- Two gantry bridges share one track. This plate ends an arm that reaches from one bridge towards the other, and takes the blow if they meet.
- Datum: the arm's axis. The arm is an 80 square tube with 4 mm wall.
- On the axis, the plate either carries a round buffer, 80 across with an M12 stud 12 long, or is struck by the opposite one. The same piece does both.
- A distance sensor on the other bridge aims at the struck plate 70 to one side of the axis and 23 above it.
- Where the plate carries the buffer, its own bridge's sensor, 24 across, looks past it 70 to the opposite side. That line must stay free.
- Blow: up to 350 J over 30 mm, a mean of 12 kN.
- Indoors, dry. 80 a year.

One flat piece has to be a buffer seat, an anvil and a sensor target. I saw it from S235 bright flat, 140 x 90 x 12, and weld it to the arm.

It sits off centre, from 45 on one side of the axis to 95 on the other. The long side puts the sensor's spot, at 70, 25 inside the edge. The short side leaves 13 between the plate and its own bridge's sensor. At 90 high it backs the whole 80 mm buffer with 5 to spare.

The M12 thread goes right through, so the 12 mm thickness takes the whole stud. Spread over the buffer's face, 12 kN is 2.4 MPa. Across the tube's 72 mm opening that bends the plate to about 25 MPa, and the hole's edge to about twice that, 50 MPa. But 12 kN is only the mean: a foam buffer ends its stroke at several times as much. The hole's edge reaches S235's yield of 235 MPa at 4.7 times the mean, or 56 kN, so the buffer's end force at 350 J must stay below that; check it on the buffer's data sheet before ordering.

The model, in OpenSCAD:

```openscad
// Bumper plate.

$fn = 96;

BUMPER_PLATE = [140, 90, 12];
BUMPER_PLATE_MID = 25;
BUFFER_TAP = 12;
eps = 0.01;

difference() {
    translate([BUMPER_PLATE_MID, 0, BUMPER_PLATE[2] / 2])
        cube(BUMPER_PLATE, center = true);
    translate([0, 0, -eps])
        cylinder(d = BUFFER_TAP, h = BUMPER_PLATE[2] + 2 * eps);
}
```
